The underside of our field robot needs closing against mud, stones and wet stubble. The steel frame above is 740 mm wide and 1,047 mm long, with 25 mm tubes round the edge and two inner rails centred 215 mm left and right of the middle. Flush M6 rivet nuts sit in their undersides: 130 and 420 mm fore and aft of the middle in each side tube, 120 mm left and right of it in each end tube, and one at mid-length of each inner rail. Side panels come down past the frame's long edges and end panels past its short ones, so the floor must fit between them.

Batteries and electronics stand on the frame, not on this piece. Water that gets into the two outer bays, where the chains run, has to drain. Those bays lie between 228 and 345 mm from the middle.

It must come off from below for cleaning, and light weight counts. Mud and spray liquid stay on it for days. 20 a year.

With no load to carry, this is a flat skin, and mass and corrosion decide the material. In 1.5 mm 5052 aluminium it weighs about 3.1 kg; in steel of the same gauge it would be 9. It is laser-cut and powder-coated, with no folds, since the frame stiffens its edges.

It measures 738 × 1,045 mm, which leaves 1 mm to the frame's outline on every side. A welded frame of this size can easily come out 1 mm narrow, and the panels close in with it. The floor then still has 0.5 mm a side; with a seam of only 0.3 mm it would be 0.4 mm too wide to go in. Fourteen 7 mm holes take M6 screws: four along each side tube, two in each end tube and one in each inner rail. Half a millimetre of play round each screw takes up the scatter of a welded frame.

Four 6 mm drains lie 290 mm out and 440 mm fore and aft, at the ends of the outer bays. Two more lie on the centre line, 260 mm fore and aft, and drain the middle bay. The sheet hangs from its edges and two screws at mid-length, so it sags lowest in this bay, and with the outer four alone water would stand there below the level of the drains.

CAD program (CadQuery, mm):

```python
"""Floor pan."""

import cadquery as cq

BODY_W, BODY_L = 750, 1050
PANEL_T = 1.5
GASKET_GAP = 2
PANEL_SEAM = 1  # on every side, as a welded frame may come out 1 mm narrow
WALL_X = BODY_W / 2 - PANEL_T - GASKET_GAP  # outer face of the side panels; the end panels lap over them on foam
TUBE = 25
TUBE_R = 3
FRAME_X, FRAME_Y = WALL_X - PANEL_T, BODY_L / 2 - PANEL_T
SIDE_X, END_Y = FRAME_X - TUBE / 2, FRAME_Y - TUBE / 2
INNER_X = 215
FLOOR_SIDE_YS, FLOOR_END_XS = (-420, -130, 130, 420), (-120, 120)
PANEL_HOLE = 7
FLOOR_DRAINS, FLOOR_DRAIN_D = [(i * 290, j * 440) for i in (-1, 1) for j in (-1, 1)] + [(0, -260), (0, 260)], 6  # the last two where the sheet sags lowest
FLOOR_SCREWS = [(s * SIDE_X, y) for s in (-1, 1) for y in FLOOR_SIDE_YS] + [(x, s * END_Y) for s in (-1, 1) for x in FLOOR_END_XS] + [(s * INNER_X, 0) for s in (-1, 1)]


result = (
    cq.Workplane("XY")
    .rect(2 * (FRAME_X - PANEL_SEAM), 2 * (FRAME_Y - PANEL_SEAM))
    .extrude(PANEL_T)
    .edges("|Z")
    .fillet(TUBE_R)
    .faces(">Z")
    .workplane(origin=(0, 0, 0))
    .pushPoints(FLOOR_SCREWS)
    .hole(PANEL_HOLE)
    .faces(">Z")
    .workplane(origin=(0, 0, 0))
    .pushPoints(FLOOR_DRAINS)
    .hole(FLOOR_DRAIN_D)
)
```
